The elbow of a heavy robot joins lower arm and forearm, and houses the wrist's first gears. Origin on the elbow axis (y); x forward, z up; mm.
- Elbow reducer: face y = 175, pilot 300, 16 M12 on 324; 11,000 Nm peak.
- Its motor: face y = 108, pilot 114.3, four M12 on 200.
- Forearm: face x = 262, centred at z = 250, spigot 140, nine M12 on 216.
- On the forearm's axis: bearings 95 × 10 from x = 202 and 80 × 13 from x = 224. At radius 84, 0° and 126° from y: bearings 42 × 7 from x = 202.
- Plate with three motors: face x = 145, five M8, two 8 mm dowels; it carries the gears' other bearings.
- Stop dog: face y = 175, 207 from the elbow axis, 9° below x; two M16, two 16 mm dowels; 61 kN.
- Service plate: face x = 256, four M6 at y = -70 and 106, z = ±56.
- User cables: grommet for a 24 mm hole, through the rear wall (outer face x = 147) at y = -70, z = 95.
- Grease inside, dust and spray outside.
- 400 yearly.

Two axes at right angles, closed gear rooms and six mounting faces in one piece call for a cored casting. Ductile iron in sand gives that at 400 a year, and takes the stop's blows.

A wall across the barrel, from x = 202 to 244, carries all four bearings. They are bored from the rear in one set-up with the plate's dowel holes, so the 84 mm gear centres don't depend on a second clamping.

Eleven of the reducer's screws enter from behind its flange. The housing's own body hides the other five, so those are tapped from the front. The forearm's screws pass through the barrel, which is 117 mm long; 55 mm deep counterbores leave a grip of 62.

Behind the dog's pad the iron stays solid for 50 mm, because its M16 holes are drilled 38 deep. The rest of the lower body is cored out, with side walls of 16 and 24 mm. Four 8 mm holes for the mill's fixture go right through its 15 mm rear wall; left open, they would let dust and spray reach the user cables. Each gets a ribbed rubber plug for an 8 mm hole, pushed in from behind once the casting is off the mill. A plug with a groove for sheet metal wouldn't grip so thick a wall.

The model, in build123d:

```python
"""Elbow housing."""

import math
from functools import cache
from typing import NamedTuple
from build123d import *

X, Y, Z, ORIGIN = Vector(1, 0, 0), Vector(0, 1, 0), Vector(0, 0, 1), Vector(0, 0, 0)


class Holes(NamedTuple):
    """Like holes whose mouths open toward up. depth is the full diameter's, tap the thread's length, sink a counterbore (d, depth), fine a fine pitch."""
    name: str
    at: list
    up: Vector
    d: float
    depth: float
    tap: float = 0
    sink: tuple = None
    ream: bool = False
    fine: float = 0

    @property
    def pitch(self):
        return self.fine or PITCH[self.d]


class Seat(NamedTuple):
    """A round machined face or bore: its floor lies at `at`, and it is open over `rise` toward up. lead is the chamfer at its mouth."""
    name: str
    at: tuple
    up: Vector
    d: float
    rise: float
    inner: float = 0
    fit: bool = False
    lead: float = 0


class Pad(NamedTuple):
    """A flat machined face of width by length about `at`, cleared over `rise`."""
    name: str
    at: tuple
    up: Vector
    width: float
    length: float
    rise: float
    turn: float = 0


class Teeth(NamedTuple):
    """Gear or spline teeth; thinned is what each gives to the backlash."""
    module: float
    count: int
    start: float
    end: float
    thinned: float = 0.04


class Key(NamedTuple):
    """A DIN 6885 key, and how deep it lies in its shaft."""
    width: float
    height: float
    length: float
    depth: float


class Ring(NamedTuple):
    """A bearing, seal or bush."""
    bore: float
    d: float
    width: float

    @property
    def seat(self):
        """The bore that grips a bearing's outer ring (N6)."""
        return self.d - SNUG


class Motor(NamedTuple):
    """A servo: its flange face is z = 0, the shaft points to +z, the sockets to +x. drive is the shaft's key or spline."""
    square: float
    flange: float
    flats: float
    body: float
    cap_flats: float
    length: float
    pilot: float
    circle: float
    screw: int
    shaft: float
    shaft_length: float
    end_screw: int
    bearing: Ring
    drive: tuple
    power_at: tuple
    signal_at: tuple


class Reducer(NamedTuple):
    """A two-stage cycloidal unit: the planets start at z = 0, the carrier's output face is z = length."""
    length: float
    carrier: float
    body: float
    flange: float
    case_span: tuple
    flange_span: tuple
    plate: float
    disc: float
    pins: int
    sun: Teeth
    planet: int
    journal: float
    spigot: tuple
    case_holes: tuple
    carrier_holes: Holes
    cord: float
    dowels: tuple = ()

    @property
    def ratio(self):
        return 1 + self.pins * self.planet / self.sun.count

    @property
    def crank_radius(self):
        return self.sun.module * (self.sun.count + self.planet) / 2

    @property
    def throw(self):
        return round(0.28 * self.carrier / self.pins, 1)

    @property
    def levels(self):
        """Where the rear plate, the two discs and the front plate start."""
        rear = self.sun.end + 1
        return rear, rear + self.plate + 1, rear + self.plate + self.disc + 2, rear + self.plate + 2 * self.disc + 3


def on(at, up, turn=0):
    """The plane at a point, facing up, turned about up."""
    across = Y if abs(up.X) > 0.99 else (X - up * up.X).normalized()
    return Plane(Vector(at), across.rotate(Axis(ORIGIN, up), turn), up)


def polar(radius, angle):
    return radius * math.cos(math.radians(angle)), radius * math.sin(math.radians(angle))


def spaced(count, first=0):
    return [first + 360 * k / count for k in range(count)]


def circle(at, up, d, angles):
    """Points on a bolt circle."""
    return [on(at, up).from_local_coords((*polar(d / 2, a), 0)) for a in angles]


def steps(start, *lengths):
    """The (d, z) corners of a stepped diameter, from its start and each (d, end)."""
    starts = [start, *(end for _, end in lengths)]
    return [corner for (d, end), z in zip(lengths, starts) for corner in ((d, z), (d, end))]


def tapped(name, at, up, d, length, fine=0):
    """Tapped holes, drilled three pitches deeper than their thread."""
    return Holes(name, [Vector(p) for p in at], up, d, length + 3 * (fine or PITCH[d]), length, fine=fine)


def reamed(name, at, up, d, depth):
    return Holes(name, [Vector(p) for p in at], up, d, depth, ream=True)


def zero_hole(centre, way, d, name="zero"):
    """A hole for the mastering gauge, in a round face of diameter d about a point of an axis."""
    return reamed(name, [Vector(centre) + way * (d / 2)], way, *ZERO_PIN)


def bored(name, at, up, d, depth, inner=0, lead=0.5):
    """A fitting bore with a lead-in; its floor lies depth below its face."""
    return Seat(name, at, up, d, depth + 1, inner, True, lead)


def ports(at, up, wall):
    """Ways through a wall into a gear room, tapped for grease plugs."""
    thread = (wall if wall < 2 * GREASE_PLUG else GREASE_PLUG) + 3
    return Holes("grease", [Vector(p) for p in at], up, GREASE_PLUG, max(wall + 2, thread + 4), thread)


def cleared(name, at, up, d, depth, sunk=0):
    """Clearance holes for screws of size d, counterbored if sunk."""
    return Holes(name, [Vector(p) for p in at], up, CLEARANCE[d], depth, sink=(COUNTERBORE[d], sunk) if sunk else None)


PITCH = {3: 0.5, 4: 0.7, 5: 0.8, 6: 1, 8: 1.25, 10: 1.5, 12: 1.75, 16: 2, 20: 2.5, 24: 2}
CLEARANCE = {3: 3.4, 4: 4.5, 5: 5.5, 6: 6.6, 8: 9, 10: 11, 12: 13.5, 16: 17.5, 20: 22}
COUNTERBORE = {4: 8, 5: 10, 6: 11, 8: 15, 10: 18, 12: 20, 16: 25, 20: 42}
DRILL_POINT, STOCK, DRAFT = 118, 3, 1
TIGHT = 0.02
SNUG = 0.012
GREASE_PLUG = 8  # each gear room has an inlet and an outlet
ZERO_PIN = (6, 9)  # at each axis both links have a hole; at zero they take the two pins of the mastering gauge
DOWEL = (8, 24)
DOG_DOWEL = (16, 40)
ELBOW_RISE = 250
BEARING_6806 = Ring(30, 42, 7)
BEARING_6815 = Ring(75, 95, 10)
BEARING_6911 = Ring(55, 80, 13)
CORNERS = spaced(4, 45)
LARGE = Motor(176, 22, 168, 339, 152, 373, 114.3, 200, 12, 35, 40, 10, Ring(40, 80, 18), Key(10, 8, 28, 5), (-20, -305), (-20, -356))
ARM_CASE_CIRCLE = 324
ARM_CIRCLE = 170
ARM = Reducer(100, 270, 300, 352, (-6, 88), (0, 25), 16, 15, 52, Teeth(1.5, 18, 0, 13), 72, 36, (120, 90),
              (cleared("case", circle(Z * 25, Z, ARM_CASE_CIRCLE, spaced(16)), Z, 12, 25),
               tapped("case", circle(ORIGIN, -Z, ARM_CASE_CIRCLE, spaced(16, 11.25)), -Z, 12, 25)),
              tapped("arm", circle(Z * 100, Z, ARM_CIRCLE, spaced(12)), Z, 16, 26), 135)
SHOULDER_MOTOR_Y = -30
SHOULDER_SEAT_Y = 37
ELBOW_SEAT_Y, ELBOW_ZERO = 175, Z
DOG_ANGLE = -9
ELBOW_NEAR, ELBOW_FAR, ELBOW_FRONT, DISC_D, DISC_Y = -103, 171, 254, 356, 130
ELBOW_MOTOR_Y = ELBOW_SEAT_Y - (SHOULDER_SEAT_Y - SHOULDER_MOTOR_Y)
BARREL_REAR, BARREL_FRONT, BARREL_D, ROOT_D, ROOT_PILOT = 145, 262, 250, 270, 140
ELBOW_SIDE = [(BARREL_REAR + 2, ELBOW_RISE - 10), (BARREL_REAR + 2, -62, 130), (68, -134), (94, -158, 6), (ELBOW_FRONT, -88, 14), (ELBOW_FRONT, ELBOW_RISE - 10)]
ELBOW_ROOM = [(162, 205, 10), (162, -60), (150, -112, 6), (240, -76, 10), (240, 205, 10)]
BARREL = [(0, BARREL_REAR - STOCK), (BARREL_D, BARREL_REAR - STOCK), (BARREL_D, 218), (ROOT_D, 226), (ROOT_D, BARREL_FRONT + STOCK), (0, BARREL_FRONT + STOCK)]
WRIST_MODULE = 2
WRIST_STAGES = {"roll": (24, 60), "bend": (24, 60), "twist": (41, 43)}
MOTOR_RADIUS = WRIST_MODULE * sum(WRIST_STAGES["roll"]) / 2
MOTOR_ANGLES = {"roll": 0, "bend": 126, "twist": -126}
MOTOR_SPOTS = {axis: polar(MOTOR_RADIUS, angle) for axis, angle in MOTOR_ANGLES.items()}
WHEEL_ROOM, PINION_ROOMS, TWIST_BOSS = 134, {"roll": 66, "bend": 66, "twist": 92}, 104
WALL_SPAN = (202, 244)
ROLL_BEARING_X = 224
LONG_PINIONS = ("roll", "bend")
WHEEL_AXIS = on(Z * ELBOW_RISE, X)
DOG_RADIUS = 207
DOG_DEPTH = 48
DOG_FOOT = (122, 32)
DOG_AT = on(X.rotate(Axis.Y, -DOG_ANGLE) * DOG_RADIUS + Y * ELBOW_SEAT_Y, Y, -DOG_ANGLE)
DOG_SCREWS, DOG_DOWELS = [(9, -47), (9, 47)], [(-8, -27), (-8, 27)]
FILLER_Y, FILLERS, GREASE_WAY_Z = -35, [(178, 122), (244, 131)], 104  # both nipples feed the wheels' room
ROOT_CIRCLE, ROOT_BOLTS, ROOT_SUNK = 216, [35, 63, 91, 160, 180, 200, 269, 297, 325], 55
PLATE_SCREWS = [*(polar(105, a) for a in (49, 77, -49, -77)), (-84, 0)]
PLATE_DOWELS = [polar(82, a) for a in (63, -63)]
SERVICE_AT = Vector(ELBOW_FRONT + 2, 18, 0)
SERVICE_SIZE = (196, 136)
SERVICE_WINDOW = (150, 96)
SERVICE_SCREWS = [(u, v) for u in (-88, 88) for v in (-56, 56)]
USER_WAY = Vector(BARREL_REAR + 2, -70, 95)
ELBOW_CUTS = [Seat("reducer face", Y * ELBOW_SEAT_Y, Y, DISC_D + 8, 3 * STOCK, 190),
              bored("reducer pilot", Y * (ELBOW_SEAT_Y - 7), Y, ARM.body, 7, 190, 0.3),
              Pad("dog pad", DOG_AT.origin, Y, DOG_DEPTH + 28, DOG_FOOT[0] + 16, STOCK + 1, -DOG_ANGLE),
              Seat("motor face", Y * ELBOW_MOTOR_Y, -Y, 244, STOCK + 1, 50),
              bored("motor pilot", Y * (ELBOW_MOTOR_Y + 6), -Y, LARGE.pilot, 6),
              Seat("plate face", (BARREL_REAR, 0, ELBOW_RISE), -X, BARREL_D + 6, 7),
              Seat("boss face", WHEEL_AXIS.from_local_coords((*MOTOR_SPOTS["twist"], BARREL_REAR)), -X, TWIST_BOSS + 4, 7),
              bored("wheel bearing", (WALL_SPAN[0] + BEARING_6815.width + 1, 0, ELBOW_RISE), -X, BEARING_6815.d, BEARING_6815.width + 1, lead=1),
              bored("hub bearing", (ROLL_BEARING_X + BEARING_6911.width, 0, ELBOW_RISE), -X, BEARING_6911.d, 24, lead=1),
              *(cut for floor in (WHEEL_AXIS.from_local_coords((*MOTOR_SPOTS[axis], WALL_SPAN[0] + BEARING_6806.width)) for axis in LONG_PINIONS)
                for cut in (bored("pinion bearing", floor, -X, BEARING_6806.d, BEARING_6806.width), Seat("pinion relief", floor + X * 2, -X, BEARING_6806.d - 4, 2))),
              Seat("forearm face", (BARREL_FRONT, 0, ELBOW_RISE), X, ROOT_D + 6, 7),
              bored("forearm pilot", (BARREL_FRONT - 9, 0, ELBOW_RISE), X, ROOT_PILOT, 9, lead=1),
              Pad("service pad", SERVICE_AT, X, SERVICE_SIZE[0] + 8, SERVICE_SIZE[1] + 8, 6)]
ELBOW_HOLES = {h.name: h for h in (
    tapped("grease", circle(Y * DISC_Y, -Y, 270, (60, 130, 200)), -Y, GREASE_PLUG, 26),
    ports([(185, BARREL_D / 2, ELBOW_RISE)], Y, 11)._replace(name="outlet"),
    Holes("fixture", [Vector(ELBOW_ROOM[0][0], y, z) for y in (-35, 70) for z in (-15, 30)], X, 8, 18),  # ribbed rubber plugs close them after milling
    cleared("reducer", circle(Y * DISC_Y, -Y, ARM_CASE_CIRCLE, spaced(16, 11.25)[2:13]), -Y, 12, ELBOW_SEAT_Y - DISC_Y + 1, 1),
    tapped("reducer front", circle(Y * ELBOW_SEAT_Y, Y, ARM_CASE_CIRCLE, (-45, -22.5, 0, 22.5, 45)), Y, 12, 19),
    tapped("motor", circle(Y * ELBOW_MOTOR_Y, -Y, LARGE.circle, CORNERS), -Y, 12, 21),
    cleared("forearm", circle((BARREL_REAR, 0, ELBOW_RISE), X, ROOT_CIRCLE, ROOT_BOLTS), -X, 12, BARREL_FRONT - BARREL_REAR + 1, ROOT_SUNK),
    tapped("plate", [(BARREL_REAR, u, ELBOW_RISE + v) for u, v in PLATE_SCREWS], -X, 8, 17),
    Holes("dowels", [Vector(BARREL_REAR, u, ELBOW_RISE + v) for u, v in PLATE_DOWELS], -X, DOWEL[0], 14, ream=True),
    tapped("service plate", [SERVICE_AT + Vector(0, u, v) for u, v in SERVICE_SCREWS], X, 6, 10),
    Holes("grease way", [Vector(BARREL_FRONT, FILLER_Y, ELBOW_RISE + GREASE_WAY_Z)], X, 8.5, BARREL_FRONT - FILLERS[0][0] - 2),
    tapped("fillers", [(x, FILLER_Y, ELBOW_RISE + z) for x, z in FILLERS], Z, 10, 28, fine=1),
    tapped("dog", [DOG_AT.from_local_coords(p) for p in DOG_SCREWS], Y, 16, 32),
    reamed("dog dowels", [DOG_AT.from_local_coords(p) for p in DOG_DOWELS], Y, DOG_DOWEL[0] - TIGHT, DOG_DOWEL[1] / 2 + 1),
    zero_hole(Y * (ELBOW_SEAT_Y - 8), ELBOW_ZERO, DISC_D),
    tapped("side", [(x, ELBOW_NEAR, z) for x in (168, 238) for z in (-55, 55)], -Y, 10, 15),
    tapped("small side", [(156, ELBOW_NEAR, -18)], -Y, 6, 12),
    Holes("user cables", [USER_WAY], -X, 24, 22))}
INPUT_START = SHOULDER_SEAT_Y - SHOULDER_MOTOR_Y


def side(y):
    """The plane of x and z at y; it faces -y."""
    return Plane.XZ.offset(-y)


def outline(plane, corners):
    """A polygon whose corners are (u, v) or (u, v, radius)."""
    turning = sum(a[0] * b[1] - a[1] * b[0] for a, b in zip(corners, [*corners[1:], corners[0]]))
    with BuildSketch(plane) as sketch:
        Polygon(*[c[:2] for c in corners][::1 if turning > 0 else -1], align=None)
        for u, v, radius in (c for c in corners if len(c) == 3):
            fillet(sketch.vertices().sort_by_distance((u, v, 0))[0], radius)
    return sketch.sketch


def discs(plane, d, *centres):
    with BuildSketch(plane) as sketch:
        with Locations(*(centres or [(0, 0)])):
            Circle(d / 2)
    return sketch.sketch


def oblongs(plane, width, length, radius, *centres):
    with BuildSketch(plane) as sketch:
        with Locations(*(centres or [(0, 0)])):
            RectangleRounded(width, length, radius)
    return sketch.sketch


def drafted(sketch, amount):
    """Extrudes a sketch with foundry draft, against its normal if amount is negative."""
    for face in sketch.faces():
        extrude(face if amount > 0 else -face, abs(amount), taper=DRAFT)


def spun(corners, plane=Plane.XY, mode=Mode.ADD):
    """Revolves a closed section of (d, z) or (d, z, fillet) corners about the plane's normal."""
    section = Plane(plane.origin, plane.x_dir, -plane.y_dir)
    revolve(outline(section, [(c[0] / 2, *c[1:]) for c in corners]), Axis(plane.origin, plane.z_dir), mode=mode)


def sleeve(bore, d, start, end, plane=Plane.XY, mode=Mode.ADD):
    spun([(bore, start), (d, start), (d, end), (bore, end)], plane, mode)


def drill_size(holes):
    return round((holes.d - holes.pitch) * 10 + 0.01) / 10 if holes.tap else round(2 * holes.d) / 2 - 0.25 if holes.ream else holes.d


def drill_depth(holes):
    return holes.depth + 0.5 * holes.ream


@cache
def hole_shape(holes):
    """One hole, with its mouth at the origin, down to the drill's point."""
    drill, depth = drill_size(holes), drill_depth(holes)
    widths = [holes.sink] if holes.sink else []
    widths += [(holes.d, holes.tap or holes.depth)] if drill != holes.d else []
    with BuildPart() as hole:
        spun([(0, STOCK), *steps(STOCK, *((d, -z) for d, z in widths), (drill, -depth)), (0, -depth - drill / 2 / math.tan(math.radians(DRILL_POINT / 2)))])
    return hole.part


def drilled(*groups):
    add([on(at, holes.up).location * hole_shape(holes._replace(name="", at=None, up=None)) for holes in groups for at in holes.at], mode=Mode.SUBTRACT)


def pad_outline(pad, corner=2):
    return oblongs(on(pad.at, pad.up, pad.turn), pad.width, pad.length, corner)


def cut_shape(cut):
    """The room that a seat or pad leaves."""
    with BuildPart() as room:
        if isinstance(cut, Seat):
            mouth = [(cut.d, cut.rise - 1 - cut.lead), (cut.d + 2 * cut.lead + 2, cut.rise)] if cut.lead else [(cut.d, cut.rise)]
            spun([(cut.inner, 0), (cut.d, 0), *mouth, (cut.inner, cut.rise)], on(cut.at, cut.up))
        else:
            extrude(pad_outline(cut), cut.rise)
    return room.part


def machined(cuts):
    for cut in cuts:
        add(cut_shape(cut), mode=Mode.SUBTRACT)


def input_room(plane, d):
    """The cored way of a large motor's input gear, from the motor's face to the reducer."""
    spun([(0, -15), (66, -15), (66, 24), (d - 16, 24, 8), (d, INPUT_START + 15), (0, INPUT_START + 15)], plane)


@cache
def elbow_skin():
    with BuildPart() as skin:
        drafted(outline(side(0), ELBOW_SIDE), -ELBOW_NEAR)
        drafted(outline(side(0), ELBOW_SIDE), -ELBOW_FAR)
        spun(BARREL, WHEEL_AXIS)
        extrude(discs(WHEEL_AXIS.offset(BARREL_REAR - STOCK), TWIST_BOSS, MOTOR_SPOTS["twist"]), 10)
        extrude(oblongs(DOG_AT.offset(STOCK), DOG_DEPTH + 22, DOG_FOOT[0] + 2, 6, (-10, 0)), -10)
        spun([(0, ELBOW_MOTOR_Y - STOCK), (240, ELBOW_MOTOR_Y - STOCK), (244, DISC_Y, 5), (DISC_D, DISC_Y, 2), (DISC_D, DISC_Y + 14), (DISC_D - 8, DISC_Y + 18),
              (DISC_D - 8, DISC_Y + 26), (DISC_D, DISC_Y + 30), (DISC_D, ELBOW_SEAT_Y + STOCK), (0, ELBOW_SEAT_Y + STOCK)], on(ORIGIN, Y))
        extrude(oblongs(on(SERVICE_AT + X * STOCK, -X), SERVICE_SIZE[0] + 2, SERVICE_SIZE[1] + 2, 6), 12)
    return skin.part


@cache
def elbow_rooms():
    rear, front, (start, end), stock = BARREL_REAR - 20, BARREL_FRONT + 20, WALL_SPAN, 2 * STOCK
    with BuildPart() as rooms:
        extrude(outline(side(ELBOW_FAR - 16), ELBOW_ROOM), ELBOW_FAR - ELBOW_NEAR - 16 - 24)
        sleeve(0, BARREL_D + 2, BARREL_REAR, BARREL_FRONT, WHEEL_AXIS, Mode.SUBTRACT)
        extrude(discs(WHEEL_AXIS, TWIST_BOSS + 4, MOTOR_SPOTS["twist"]), start + 8, mode=Mode.SUBTRACT)
        extrude(oblongs(DOG_AT, DOG_DEPTH + 12, DOG_FOOT[0] + 6, 12, (-4, 0)), -50, mode=Mode.SUBTRACT)
        sleeve(0, DISC_D + 4, DISC_Y - 2, ELBOW_FAR, on(ORIGIN, Y), Mode.SUBTRACT)
        sleeve(0, ARM.body - 2 * STOCK, DISC_Y + 22, ELBOW_SEAT_Y + 15, on(ORIGIN, Y))
        extrude(oblongs(on(SERVICE_AT + X * 20, -X), *SERVICE_WINDOW, 12), 45)
        input_room(on(Y * ELBOW_MOTOR_Y, Y), 204)
        spun([(0, rear), *steps(rear, (WHEEL_ROOM, start), (BEARING_6815.d - stock, start + 8), (BEARING_6911.d - stock, end), (WHEEL_ROOM, front)), (0, front)], WHEEL_AXIS)
        for axis, at in MOTOR_SPOTS.items():
            extrude(discs(WHEEL_AXIS.offset(rear), PINION_ROOMS[axis], at), start - rear)
            extrude(discs(WHEEL_AXIS.offset(front), 56, at), start + 18 - front)
    return rooms.part


skin = elbow_skin()
rooms = elbow_rooms()
cuts = ELBOW_CUTS
holes = ELBOW_HOLES

with BuildPart() as piece:
    add(skin)
    add(rooms, mode=Mode.SUBTRACT)
    machined(cuts)
    drilled(*holes.values())

result = piece.part
```
